We need a pinion that turns a rack's stroke into a 182 degree swing, to and fro, a million times between overhauls.

The rack has module 2 teeth, 20 degrees, 20 mm wide; its pitch line runs 20 from the shaft axis. The shaft is 22.49 across, with an 8 x 7 x 32 key whose top lies 12.85 from the axis.

The pinion is clamped between the inner rings of two bearings, 38 mm apart. Those rings are 32 and 28.6 across at the shoulder; the outer rings, which stand still, begin at 39. Pinion and shaft slide together through a 47 mm bore.

Worst load is 3,117 N at the pitch line, which is 62 N m, reversing. The chamber is greased. Make it for 200 units a year.

Twenty teeth of module 2 put the pitch circle at 20 mm radius and the tips at 44 across, inside the 47 mm bore. Over the rack's 20 mm, the roots see 3,117 / (20 x 2 x 0.32) = 244 MPa, reversing. So the pinion is hobbed in 16MnCr5 and case-hardened, with root radii of 0.76. Bore and faces are ground afterwards.

The toothed part is 34 wide, to cover a 32 mm key. A 30 mm hub, 2 long on each side, meets the inner rings and keeps the teeth off the outer ones.

The keyway's top lies 12.95 from the axis, just clear of the key. Its corners are rounded to 0.5, and about 4 mm of rim remains under the teeth. The key's straight flanks bear on 24 x 2 mm in the pinion. With 5.4 kN at that radius the pressure is 113 MPa.

CAD program (CadQuery, mm):

```python
"""Pinion. The keyway points along +x."""

import math
import cadquery as cq

LEAD = 0.5  # lead-in at bores and pilots
MODULE = 2
TEETH = 20
PRESSURE_ANGLE = 20
PINION_BACKLASH = 0.08
PINION_WIDTH = 34  # takes a key long enough for the reversing torque
PINION_HUB_D = 30  # on each side, against the bearings' inner rings
PINION_HUB_RADIUS = 0.8
PINION_BORE = 22.5  # near the least that takes a key of 8
TOOTH_ROOT_RADIUS = 0.38 * MODULE  # ISO 53 profile A, on pinion and rack
PITCH_R = MODULE * TEETH / 2
TOOTH_PITCH = math.pi * MODULE
ROOT_RADIUS = 0.5  # inside corners of the hardened pieces
FRONT_WIDTH = 12
REAR_WIDTH = 14
STACK = 32  # from the middle to a bearing's outer face
PINION_LENGTH = 2 * STACK - FRONT_WIDTH - REAR_WIDTH  # over its hubs
KEY_W = 8
PINION_KEYWAY_TOP = PINION_BORE / 2 + 1.7


def tooth_gap():
    """Sketch of one gap between involute flanks, on the +x axis."""
    alpha = math.radians(PRESSURE_ANGLE)
    base, root, rim = PITCH_R * math.cos(alpha), PITCH_R - 1.25 * MODULE, PITCH_R + 1.2 * MODULE
    at_base = (TOOTH_PITCH / 2 + PINION_BACKLASH) / (2 * PITCH_R) - (math.tan(alpha) - alpha)
    rolls = [math.sqrt((rim / base) ** 2 - 1) * k / 6 for k in range(7)]
    flank = []
    for t in rolls:
        r, angle = base * math.hypot(1, t), at_base + t - math.atan(t)
        flank.append((r * math.cos(angle), r * math.sin(angle)))
    foot = (root * math.cos(at_base), root * math.sin(at_base))
    gap = cq.Sketch()
    for side in (1, -1):
        points = [(x, side * y) for x, y in flank]
        side_foot = (foot[0], side * foot[1])
        gap = (
            gap.segment((root, 0.0), side_foot)
            .segment(side_foot, points[0])
            .spline(points)
            .segment(points[-1], (rim, 0.0))
        )
    return gap.assemble().vertices("<X").fillet(TOOTH_ROOT_RADIUS)


pinion = (
    cq.Workplane("XY")
    .cylinder(PINION_WIDTH, PITCH_R + MODULE)
    .edges("%CIRCLE")
    .chamfer(LEAD)
    .union(cq.Workplane("XY").cylinder(PINION_LENGTH, PINION_HUB_D / 2))
)
pinion = (
    pinion.edges(cq.selectors.RadiusNthSelector(0))
    .filter(lambda e: abs(e.Center().z) < PINION_WIDTH / 2 + 0.1)
    .fillet(PINION_HUB_RADIUS)
)
pinion = pinion.faces(">Z").workplane().hole(PINION_BORE)
pinion = pinion.faces("<Z or >Z").edges(cq.selectors.RadiusNthSelector(0)).chamfer(LEAD)

gap = cq.Workplane("XY").placeSketch(tooth_gap()).extrude(PINION_WIDTH, both=True).val()
gaps = cq.Workplane("XY").polarArray(0, 0, 360, TEETH).eachpoint(lambda loc: gap.moved(loc))
pinion = pinion.cut(gaps)

keyway = (
    cq.Workplane("XY")
    .box(PINION_KEYWAY_TOP, KEY_W, 2 * PINION_WIDTH, centered=(False, True, True))
    .edges("|Z")
    .fillet(ROOT_RADIUS)
)
result = pinion.cut(keyway)
```
